A motor controller of about 1.2 kg rides on a drone's round arm tube, 50 mm outside; design the half that closes round the back of the tube and holds it there. Measured from the tube's axis at the controller's middle, four M4 screws pass at ±85 mm along and ±32 mm across, and their 7 mm heads bear on your part. The controller's own half ends 0.5 mm short of the axis plane on its side, is 188 x 78 mm there, and is keyed into the tube, so yours need not stop it turning. It sits in rain and rotor wash, with constant vibration; allow five times the weight. Yearly need: 800.

Five times 1.2 kg is 59 N, or 15 N a screw, so strength hardly matters. Grip and a clean fit do. At 800 a year I injection-mould it in PA6-GF30, which is stiff enough to grip the tube and doesn't corrode outdoors. It does creep, more so when damp, so the screws lose part of their pull with time. Even at 0.5 N·m an M4 starts with about 0.5 / (0.2 x 0.004) = 625 N, and half of that is still 20 times the 15 N. But vibration can turn a slackened screw out, so all four are set with thread locker.

The shape is a half shell with a flange along each side. The shell stops 0.5 mm short of the axis plane. With the same gap opposite, 1 mm stays open and the screws pull on the tube, not on a closed joint.

The shell wall is 3 mm. At 4 mm its outside would touch the screw heads, which start 28.5 mm from the axis. The flanges are 4.5 mm thick under the heads and match the other half's outline. The ends lean in by about 2°, so the part leaves the mould without a slide.

The model, in CadQuery:

```python
"""Controller clamp."""

import cadquery as cq

BOTH = (1, -1)
CLEAR = {3: 3.4, 4: 4.5, 5: 5.5, 6: 6.6, 8: 9, 10: 11}
OUTER_D = 50
ESC_L = 192
ESC_R_CORNER = 8
CLAMP_FLANGE = 5
SADDLE_H = 78
ESC_BOLTS = [(x * 85, y * 32) for x in BOTH for y in BOTH]


def rod(d):
    """A round bar along x, centred on the origin."""
    return cq.Workplane("YZ").circle(d / 2).extrude(ESC_L, both=True)


def rounded_box(length, width, radius, z):
    return cq.Sketch().rect(length, width).vertices().fillet(radius).moved(cq.Location(cq.Vector(0, 0, z)))


def tapered(*sections):
    """A drafted body through the sections."""
    return cq.Workplane("XY").placeSketch(*sections).loft(ruled=True)


def clamp_body():
    flange = cq.Workplane("XY", origin=(0, 0, -CLAMP_FLANGE)).box(
        2 * ESC_L, SADDLE_H, CLAMP_FLANGE, centered=(True, True, False)
    )
    envelope = tapered(
        rounded_box(ESC_L - 6, SADDLE_H - 1.5, ESC_R_CORNER, -30),
        rounded_box(ESC_L - 4, SADDLE_H - 0.2, ESC_R_CORNER, -0.5),
    )
    return rod(OUTER_D + 6).union(flange).intersect(envelope)


bolt_holes = (
    cq.Workplane("XY", origin=(0, 0, -CLAMP_FLANGE))
    .pushPoints(ESC_BOLTS)
    .circle(CLEAR[4] / 2)
    .extrude(2 * CLAMP_FLANGE)
)

result = clamp_body().cut(rod(OUTER_D)).cut(bolt_holes)
```
